- Carries exhaust gas from one cylinder of a 116 cm³ two-stroke opposed twin to a shared silencer.
- Datum: centre of the exhaust port's face, which looks aft. The port's bore is 23.4 mm.
- At the port, a 4 mm stainless flange with a 25.2 mm hole lies against that face.
- The silencer's front plate is 1.2 mm stainless with a 25.2 mm hole. Its rear face is 262 mm aft of the datum. The hole's centre is 71 mm toward the keel and 14 mm down, and its axis runs fore and aft.
- The opposite cylinder's pipe enters the same plate, 30 mm away between centres. Its port is mirrored about the keel.
- The pipes hold up the front of a silencer of about 0.6 kg, in landings to 3 g.
- Red heat near the port, and engine vibration at 7,200 rpm.
- 60 a year, for both sides.

Both ends point fore and aft but lie 72 mm apart (71 across, 14 down), so the pipe is an S. I keep the S in a single plane. The same piece, turned over, then serves both cylinders, and between the bends the tube is simply turned half round in the bender, with no odd angle to set.

Stainless 304 stands the heat and welds to the flange and the plate. Tube of 25 × 0.8 mm slips into the 25.2 mm holes, and its bore of 23.4 mm continues the port without a step.

The two bends are about 27 degrees each at a 60 mm centre-line radius, 2.4 times the tube's diameter, which thin tube takes on a mandrel. Straight ends of about 50 mm give the bender a grip and let the pipe enter both holes squarely. It runs 6 mm past the silencer's plate, so there is an edge to weld. Between the two pipes 5 mm stays free.

The part in CadQuery (millimetres):

```python
"""Header."""

import math
import cadquery as cq

MOUNT_H = 25
RAIL_T = 10
ENGINE_X = 194
HANGER_AT = (-465, 378)
CYLINDER = (76, 68, 138)
PORT_Y = 86
PORT_Z = 280
PIPE_D = 25
PIPE_WALL = 0.8
PIPE_R = 60
SILENCER_X = (HANGER_AT[0] - RAIL_T / 2 - MOUNT_H, -106)
SILENCER_Z = 266
INLET_Y = 15


def header_path():
    """In the header's plane: x runs aft from the port and y across to the silencer's inlet."""
    length = ENGINE_X - CYLINDER[0] / 2 - SILENCER_X[1] + 6
    across = HEADER_OFFSET.Length
    angle = math.atan2(across, length - 66 - 62)
    leg = PIPE_R * math.tan(angle / 2)
    dx, dy = leg * math.cos(angle), leg * math.sin(angle)
    return (
        cq.Workplane("XY")
        .moveTo(0, 0)
        .lineTo(62 - leg, 0)
        .tangentArcPoint((62 + dx, dy), relative=False)
        .lineTo(length - 66 - dx, across - dy)
        .tangentArcPoint((length - 66 + leg, across), relative=False)
        .lineTo(length, across)
    )


def make_header():
    return (
        cq.Workplane("YZ")
        .circle(PIPE_D / 2)
        .circle(PIPE_D / 2 - PIPE_WALL)
        .sweep(header_path())
    )


HEADER_OFFSET = cq.Vector(0, INLET_Y - PORT_Y, SILENCER_Z - PORT_Z)

result = make_header()
```
